In a press-to-shut, press-to-open lid latch, a plastic slider runs up and down 9 mm, and this part decides where it stops.
- The slider's face lies 2 mm from its mid-plane and has a closed track in it, 1.6 mm deep, with channels 1.2 mm wide at the narrowest.
- The part's tip follows that track, and has to stay on its floor.
- It swings about a fixed spigot, 3.8 mm in diameter and 1 mm long, square to the slider's face. The spigot's centre is 23 mm below the tip, and its middle 3.6 mm from the slider's mid-plane. A screwed washer closes its end.
- The tip moves 2.6 mm to either side.
- When latched, the slider pulls the tip away from the spigot with up to 5 N.
- Liquid may drip on it.
- One per machine, 10,000 a year.

A thin link that swings freely one way and springs the other is a natural wire form. I bend it from 0.9 mm stainless spring wire, which passes the 1.2 mm channels and stands drips.

One end is an open eye of 300°, 4.0 mm inside, so it turns on the 3.8 mm spigot with 0.2 mm of play. From it a straight leg rises, and at the top the wire turns square into the track as the tip. Bends have a 1 mm radius.

Five millimetres above the spigot the free leg kinks 8° toward the slider. A 2° kink would only bring the tip to 0.05 mm from the track's floor, and nothing would press it there. The eye's 0.1 mm of end play lets the tip back off by 0.5 mm, the latched pull bends it off by another 0.5 mm, and the slider can give way by 0.3 mm in its guide. That is 1.35 mm in all, and 8° brings the free tip 1.85 mm further than 2° would. It leaves 0.5 mm of spring when latched and 1.0 mm with no pull, and at 1.5 N/mm the tip presses on the floor with 0.75 N and 1.5 N. A kink that comes out 1° short costs 0.3 mm, and the tip still presses. Everything above the kink is turned with it, so the tip stands about square in the track once the leg is sprung back.

The worst section is the leg beside the eye, 2.4 mm from the line of pull one way and 2.45 the other, together 3.4 mm. So 5 N gives 17 N mm, and 32 × 17 / (π × 0.9³) = 240 MPa, which is low for spring wire. The tip's press alone gives 1.5 × 23 = 35 N mm there, or 480 MPa; pull and press together, when latched, stay below that. It is still low.

The model, in build123d:

```python
"""Catch. A wire link that swings on its eye. It is drawn free, with an 8° kink; fitted, it is sprung back and presses the tip on the floor of the slider's track, so that it stays where the track puts it.
The origin is the eye's centre, and the slider's mid-plane is at y = -3.6. The leg is drawn upright, with the tip 2.45 to one side; fitted, it leans 6.1° about y, which brings the tip over the spigot."""

import math
from build123d import *

CATCH_TIP = 0.45
CATCH_D, CATCH_L, CATCH_BEND, CATCH_KINK, CATCH_SHANK, EYE_R, EYE_Y, EYE_ANGLE = 0.9, 23, 1, 2, 5, 2.45, 3.6, 300
CATCH_SET = 6  # degrees that the free wire kinks beyond CATCH_KINK, which would only bring the tip to the track's floor
CATCH_REACH = math.sqrt(CATCH_L**2 - EYE_R**2)


def tan(degrees):
    return math.tan(math.radians(degrees))


def polar(r, degrees):
    return r * math.cos(math.radians(degrees)), r * math.sin(math.radians(degrees))


def turn(point, degrees):
    return polar(math.hypot(*point), math.degrees(math.atan2(point[1], point[0])) + degrees)


lean = (CATCH_REACH - CATCH_SHANK) * tan(CATCH_KINK)
top = [turn((y, CATCH_REACH - CATCH_SHANK), CATCH_SET) for y in (CATCH_TIP - EYE_Y, -lean)]  # the tip's end and its bend, (y, z) from the kink
with BuildPart() as catch:
    with BuildLine():
        leg = FilletPolyline(*[(EYE_R, y, CATCH_SHANK + z) for y, z in top], (EYE_R, 0, CATCH_SHANK), (EYE_R, 0, 0), radius=CATCH_BEND)
        end = polar(EYE_R, -EYE_ANGLE)
        ThreePointArc(leg @ 1, (-EYE_R, 0, 0), (end[0], 0, end[1]))
    with BuildSketch(Plane(leg @ 0, z_dir=leg % 0)):
        Circle(CATCH_D / 2)
    sweep()

result = catch.part
```
